- Holds a 40 g satellite antenna with compass above the nose of a spraying drone.
- Datum: bottom of the blind hole in the mast's foot; z up.
- Foot: bore 10.1 mm, 33 mm deep. An M4 lock screw enters from the front at z 25. It alone must hold the mast and set the compass's direction, and must free it quickly.
- Antenna: bore 10.1 mm, 12 mm deep, bonded on top. The end of its bore must sit no lower than the top of the tank's filler cap, at z 192.
- The rotors shake the frame at 31 to 40 Hz and 62 to 80 Hz in hover, and for some seconds at up to 55 and 110 Hz at full thrust; the mast's own first frequency must lie above all of these.
- Rain, spray and wash water.
- 50 a year.

Both bores take a 10 mm tube, and the filler cap's height sets the length at 194 mm. What is left to choose is stiffness. Above the foot 161 mm stand free. With a 1 mm wall in 7075-T6, the tube and the 40 g on top swing at about 92 Hz. That clears the 80 Hz of hover, but misses the 110 Hz of full thrust by 18 Hz: at 2760 rpm the two-bladed rotors would set the mast swinging. A 0.5 mm wall would drop it to about 71 Hz, inside the hover band. So the mast is of 316 stainless steel, still 10 mm with a 1 mm wall. That swings at about 140 Hz, weighs 44 g instead of 15 g and leaves the compass undisturbed.

These figures take the foot as rigid, but it is screwed to 1 mm sheet at the frame's nose, which gives. With 10 N on its top the steel mast itself bends 0.25 mm; if the sheet's give adds more than 0.15 mm there, the mast falls below 110 Hz. The frame's designer is asked to stiffen the sheet until it adds no more than 0.1 mm. That leaves 140 x √(0.25 / 0.35) = 118 Hz, 8 Hz above full thrust. Check it on the first frame with a spring balance and a dial gauge, before it flies.

The mast comes close to the drone's petrol engine, though, which runs at up to 9000 rpm, or 150 Hz, and meets the mast's 118 to 140 Hz at 7100 to 8400 rpm. The engine hangs in rubber, which keeps most of its shaking from the frame; whether that is enough is still open. Measure how the antenna shakes on the first steel mast, in hover with the spray tank full and empty. If the engine sets it swinging, a 0.75 mm wall brings the steel mast down to about 130 Hz, or 113 Hz with the sheet's give, still above the rotors.

The tube is sawn and drilled once in a jig. Aluminium would be anodised against spray; stainless steel needs no coat, but grease in the aluminium foot, so that the mast still lifts out.

The single 4.2 mm hole, 25 mm from the lower end, goes through the front wall only. The lock screw passes it and presses the back wall against the foot. That clamps the mast without play, and with the hole on the screw the compass points the same way each time. On a mast turned wrongly the screw bears on the outside of the tube and still clamps it, and the compass then gives a false heading. The screw's head shows it, nearly 9 mm farther out than it should be: check that before each flight after the mast has been off. One screw out, and the mast lifts off.

The model, in CadQuery:

```python
"""Mast."""

import cadquery as cq

MAST_D = 10
MAST_WALL = 1  # in 316 stainless steel; in aluminium the rotors would set it swinging
MAST_Z = 325
MAST_LENGTH = 194
MAST_LOCK_Z = 350
MAST_LOCK_HOLE = 4.2


def tube(d, wall, length):
    return cq.Workplane("XY").circle(d / 2).circle(d / 2 - wall).extrude(length)


def make_mast():
    """The lock screw passes its front wall, which points the compass, and presses its back wall into the foot."""
    lock_hole = (
        cq.Workplane("YZ", origin=(0, 0, MAST_LOCK_Z - MAST_Z))
        .circle(MAST_LOCK_HOLE / 2)
        .extrude(MAST_D)
    )
    return tube(MAST_D, MAST_WALL, MAST_LENGTH).cut(lock_hole)


result = make_mast()
```
